A sprung drive wheel on a mobile robot needs a soft end to its upward travel, and this part provides it. It sits under the shoulder of a vertical steel guide pin; the shoulder's flat face, our datum, is 22 mm across, and a 12 mm stem runs on below it. With the wheel level, a steel seat lies 39.4 mm under the datum. The seat swings up about a pivot 315 mm to one side and should first touch at 5.5°. It has a 21 x 14 mm slot centred on the stem. A coil spring of 25 mm inside diameter surrounds everything. A hard landing presses with about 400 N. The place is dry and dusty, and 40 are needed a year.

The height follows from the swing. With an outside diameter of 22 mm, the far edge lies 326 mm from the pivot, where 5.5° lifts the seat 31.4 mm. That leaves 8 mm for the buffer.

The 22 mm diameter matches the shoulder's flat and keeps 1.5 mm from the spring. A 12.1 mm bore slips over the stem, and the ring is glued to the shoulder so that it can't slide down.

The seat's slot takes away about half the bearing area: 265 mm² of ring less 137 leaves 128 mm², so 400 N gives about 3 MPa on average. I expect roughly 2 mm of squeeze at the middle, to be tested. The seat arrives tilted by 5.5°, which is 2.1 mm across the ring, so the far edge is squeezed about 3 mm and carries nearly 5 MPa, the near edge only about 1 mm. Natural rubber of 70 Shore A suits that for the odd hard landing; the test must show that the far edge stands it. A plain flat ring can be cut from 8 mm sheet, so 40 a year need no mould.

The model, in CadQuery:

```python
"""Bump buffer. z = 0 is its lower face, which meets the seat; its upper face, at z = 8, is glued to the shoulder, the brief's datum."""

import cadquery as cq

BOND = 0.1
STEM = 12
d, h = 22, 8

result = cq.Workplane("XY").circle(d / 2).circle((STEM + BOND) / 2).extrude(h)
```
